A holding brake needs a plate that closes its magnetic circuit and bolts it to the motor. It leads about 0.27 mWb from a ring magnet to a central pole, and passes 0.8 N m.

Datum: the motor's face, z = 0, z rearward, y up from the axis. Four M2.5 screws enter that face at radius 21.5 on the diagonals, their heads behind the plate. The central pole, 21.04 where it is gripped, comes through from the front and stops on a 23 collar. Behind the plate lies the magnet, 38 outside and 32 inside. Through its bore, three M2 countersunk screws at radius 14.2 (30°, 150°, 270°) pull a cup-shaped pole towards the plate. Their heads, up to 4.7 wide, must stay behind z = 0. A connector passes the plate above y = 19.4, within x = ±2.2. A 50 bore surrounds everything. Yearly need: 5,000.

The plate has to carry flux, so it is mild steel, DC01, blanked from 3 mm strip and zinc-plated. The tightest section for the flux is round the central pole: π x 21 x 3 = 198 mm², so 0.27 mWb makes 1.4 T, below saturation.

A round plate large enough for the screws at radius 21.5 would block the connector. I make it a 38 mm square with R5.5 corners: the corners reach 24.6, inside the 50 bore, and hold the screws, while the flat edge at y = 19 lets the connector by. The square also covers the whole magnet.

The central seat is reamed to 21.00, which grips the pole by 0.04. The three M2 holes are countersunk to 5.2, so the largest head lies 0.25 deep and can't hold the plate off the motor's face. These holes and the 2.9 ones for the mounting screws are drilled in a jig.

CAD program (build123d, mm):

```python
"""Brake back plate."""

from math import cos, radians, sin
from build123d import *

QUARTERS = (0, 90, 180, 270)
LEAD_IN = 0.3
CLEARANCE = {2: 2.4, 2.5: 2.9, 3: 3.4}
PLATE_W = 38
PLATE_T = 3
PLATE_CORNER_R = 5.5
BRAKE_SCREW_R = 21.5
BRAKE_SCREW_D = 2.5
INNER_D = 21
POLE_SCREW_R = 14.2
POLE_SCREW_D = 2
POLE_SINK_D = 5.2


def polar(radius, angle):
    return radius * cos(radians(angle)), radius * sin(radians(angle))


BRAKE_HOLES = [polar(BRAKE_SCREW_R, 45 + a) for a in QUARTERS]
POLE_HOLES = [polar(POLE_SCREW_R, a) for a in (30, 150, 270)]


def section(points):
    """A half section through the axis, from (radius, z) corners."""
    return Face(Wire.make_polygon([(r, 0, z) for r, z in points]))


def bore(d, depth, chamfer=LEAD_IN):
    """The room of a hole that enters at z = 0 and runs along +z, with its lead-in."""
    return Solid.revolve(section([(0, 0), (d / 2 + chamfer, 0), (d / 2, chamfer), (d / 2, depth), (0, depth)]), 360, Axis.Z)


with BuildPart() as plate:
    with BuildSketch():
        RectangleRounded(PLATE_W, PLATE_W, PLATE_CORNER_R)
        with Locations(BRAKE_HOLES):
            Circle(CLEARANCE[BRAKE_SCREW_D] / 2, mode=Mode.SUBTRACT)
    extrude(amount=PLATE_T)
    add(bore(INNER_D, PLATE_T), mode=Mode.SUBTRACT)
    with Locations(POLE_HOLES):
        add(bore(CLEARANCE[POLE_SCREW_D], PLATE_T, (POLE_SINK_D - CLEARANCE[POLE_SCREW_D]) / 2), mode=Mode.SUBTRACT)

result = plate.part
```
